Air is let back into an oven's lower vacuum chamber through a hand valve on the control column. This line joins the two. 300 a year.

Datum is the middle of the chamber's mouth: x right, y back, z up. The chamber's union ends at x -150, y 546, z -118; the valve's at x -411, y 38, z 142. Both face backward, are M10 x 1 compression unions for 6 mm tube, and take in 8 mm of it. Their nuts are 13 mm long and must slide back along the tube.

A partition at x -371 runs from the front to y 531, then turns towards the chamber. Brackets and wires occupy the space up to y 585, where the heaters' leads loop back; another line runs at y 615, and the rear panel's beads begin at y 636. A clip holds the line at y 440 on the valve's axis.

The hot chamber's union moves back by 1.2 mm. Inside is vacuum or air.

The partition leaves one way: back from the chamber, round behind everything, and forward to the valve. I put the crossing at y 595, clear of the wires in front and the other line behind.

The tube goes 57 mm back, 261 across, 260 up and 565 forward, with three right-angle bends. About 1.12 m of tube makes it, without a joint on the way.

Soft copper, 6 x 1 mm, suits the unions, because the olive bites into it. It bends cold without a filler at 18 mm radius, three diameters. One radius throughout means one former.

The first leg keeps 39 mm straight: 8 in the union, and the rest lets the nut slide back for fitting. The last leg runs straight along the valve's axis, through the clip.

The long legs across and up act as a spring. They give by the 1.2 mm that the hot chamber moves, so the unions aren't worked loose.

The model, in CadQuery:

```python
"""Lower vent line."""

import cadquery as cq

DOOR_X = 533  # middle of doors, chambers and pump cover
LEVELS = (774, 1430)  # middles of the lower and the upper chamber
LINE_PORT_X = -150
STUB_END = 546
SETS = (-396, 0)  # the lower chamber's set stands under the upper one's
VENT_AT = (122, 1312)
VENT_TAIL = -38
LINE_D = 6
LINE_WALL = 1
LINE_BEND = 18
LINE_IN = 8
VENT_LINE_Y = 595


def bent(points, d, radius, wall=0):
    """Round rod or tube bent through the points."""
    path = bend_line(points, radius)
    start = cq.Vector(*points[0])
    section = cq.Workplane(cq.Plane(origin=start, normal=cq.Vector(*points[1]) - start)).circle(d / 2)
    if wall:
        section = section.circle(d / 2 - wall)
    return section.sweep(cq.Workplane(obj=path))


def bend_line(points, radius):
    return cq.Wire.makePolygon([cq.Vector(*p) for p in points]).fillet(radius)


VENT_LINE_PORT = (LINE_PORT_X, VENT_AT[1] - LEVELS[1])


def line_route(port, fitting, tail, turn_y, k):
    """From a chamber's stub round the partition to an instrument; origin at the middle of that chamber's rim."""
    x, z = fitting[0] - DOOR_X, fitting[1] + SETS[k] - LEVELS[k]
    rise = [(x, turn_y, z)] if z != port[1] else []
    return [(port[0], STUB_END - LINE_IN, port[1]), (port[0], turn_y, port[1]), (x, turn_y, port[1]), *rise, (x, -tail - LINE_IN, z)]


VENT_ROUTES = [line_route(VENT_LINE_PORT, VENT_AT, VENT_TAIL, VENT_LINE_Y, k) for k in (0, 1)]
route = VENT_ROUTES[0]

result = bent(route, LINE_D, LINE_BEND, LINE_WALL)
```
